- Holds six outer magnets of a magnetic coupling and closes their circuit from behind.
- Datum: the end that meets the cap; the other end meets a spacer at 21.
- Magnets: blocks 21 x 7 x 3, 60° apart, inner faces 7.05 from the axis, to be bonded in.
- Housing bore: 24.5; the part slides in.
- A thin tube of Ø14.04 stands inside the magnets. Its foot, Ø18.46, ends 0.1 short of the datum and must be kept in.
- Drive from the cap: a 1.5 mm dowel at 10.7 radius, midway between two magnets, 2.5 mm into this part.
- Torque 0.57 Nm.
- Room air, baked at 250 °C, 300 pieces yearly.

Flux has to pass from each magnet to its neighbours, so this is a ring of mild steel, nickel plated against rust.

It is turned to 24.46 outside and 18 inside. The 18 bore is smaller than the tube's foot and traps it. Six slots are broached right through, which is quick and leaves no blind corner. They are 7.1 wide, with the floor at 10.10 radius, so each block has 0.05 for glue behind it and on each side. The slot sides take the torque as well as the glue does.

Behind the slot corners 1.5 mm of steel remains, and 2.1 mm behind the middle. The dowel hole, 2.8 deep, sits in the thick steel between two slots, with about 0.8 mm left outside it.

CAD program (OpenSCAD, mm):

```openscad
// Yoke.

$fn = 96;

LEAD = 0.2;
DRILL_POINT = 140;
SLIP = 0.02;  // sliding fits
BOND = 0.05;
POLES = 6;
MAGNET_L = 21;
MAGNET_PLAY = 0.1;
OUTER_R = 7.05;
OUTER_W = 7;
OUTER_T = 3;
SLOT_W = OUTER_W + MAGNET_PLAY;
SLOT_R = OUTER_R + OUTER_T + BOND;
THIMBLE_BORE = 24.5;
YOKE_BORE = 18;
YOKE_D = THIMBLE_BORE - 2 * SLIP;  // spacer, yoke and the cap's spigot slide in
DOWEL_D = 1.5;
DOWEL_DEPTH = 2.8;
DOWEL_R = 10.7;
DOWEL_ANGLE = 90;
eps = 0.01;

function point_length(d, angle = DRILL_POINT) = d / 2 / tan(angle / 2);

// A cylinder on z = 0 with both rims chamfered.
module chamfered_cylinder(d, h, c) {
    rotate_extrude()
        polygon([
            [0, 0], [d / 2 - c, 0], [d / 2, c],
            [d / 2, h - c], [d / 2 - c, h], [0, h]
        ]);
}

// A blind hole upward from z = 0, with the cone that a drill leaves.
module dowel_hole(depth) {
    rotate(DOWEL_ANGLE)
        translate([DOWEL_R, 0, 0])
            rotate_extrude()
                polygon([
                    [0, -eps], [DOWEL_D / 2, -eps], [DOWEL_D / 2, depth],
                    [0, depth + point_length(DOWEL_D)]
                ]);
}

module yoke_opening() {
    circle(d = YOKE_BORE);
    for (i = [0 : POLES - 1])
        rotate(i * 360 / POLES)
            translate([SLOT_R - OUTER_T / 2, 0])
                square([OUTER_T, SLOT_W], center = true);
}

module yoke() {
    difference() {
        chamfered_cylinder(YOKE_D, MAGNET_L, LEAD);
        translate([0, 0, -eps])
            linear_extrude(MAGNET_L + 2 * eps)
                yoke_opening();
        dowel_hole(DOWEL_DEPTH);
    }
}

yoke();
```
